The swinging arm that carries a grinder's control console is a steel box section, 80 wide and 50 high with 5 mm walls; its corners are rounded by 10 outside and 5 inside. On top, with its axis 45 before the far end, stands the console's socket, a welded-on steel tube 90 across, so its wall reaches as far as the arm does. The far end is sawn square and open. Please close it for good.

Cables run inside the arm, but they leave it 35 or more before the end, so nobody needs to get in from here. Coolant mist settles on the arm, and operators take hold of its end to swing the console, so there should be no sharp edge and no ledge where dirt collects. The end carries no load beyond a knock or a hand's push. One per machine, 200 a year.

As the end never has to be opened, a welded plate is simpler and tighter than a plastic plug or a screwed cover. S235 welds well to the arm and is coated together with it.

The plate has the arm's own outline, 80 x 50 with corners of 10, and sits on the sawn end. Set inside the tube, it would leave a rim that holds coolant and grit; made larger, it would leave a step for the hand. Flush, the seam runs round the outside, where it can be welded and dressed in one pass. This must be done before the socket is welded on, as its wall stands right at the top seam.

It is 5 thick, like the walls, so both sides of the seam take the heat alike. For strength much less would do. Laser cutting gives the rounded outline without a tool, and the plate needs no holes. But it would leave the rim of the outer face square and sharp, just where the hand takes hold. So this rim is rounded by 1 all round before the arm is coated; the other 4 of the thickness stay straight for the seam.

CAD program (CadQuery, mm):

```python
"""Arm cap."""

import cadquery as cq

ARM_W = 80
ARM_H = 50
ARM_WALL = 5
RIM_R = 1  # round the outer face, where the hand takes hold

result = (
    cq.Workplane("YZ")
    .rect(ARM_W, ARM_H)
    .extrude(ARM_WALL / 2, both=True)
    .edges("|X")
    .fillet(2 * ARM_WALL)
    .faces(">X")
    .edges()
    .fillet(RIM_R)
)
```
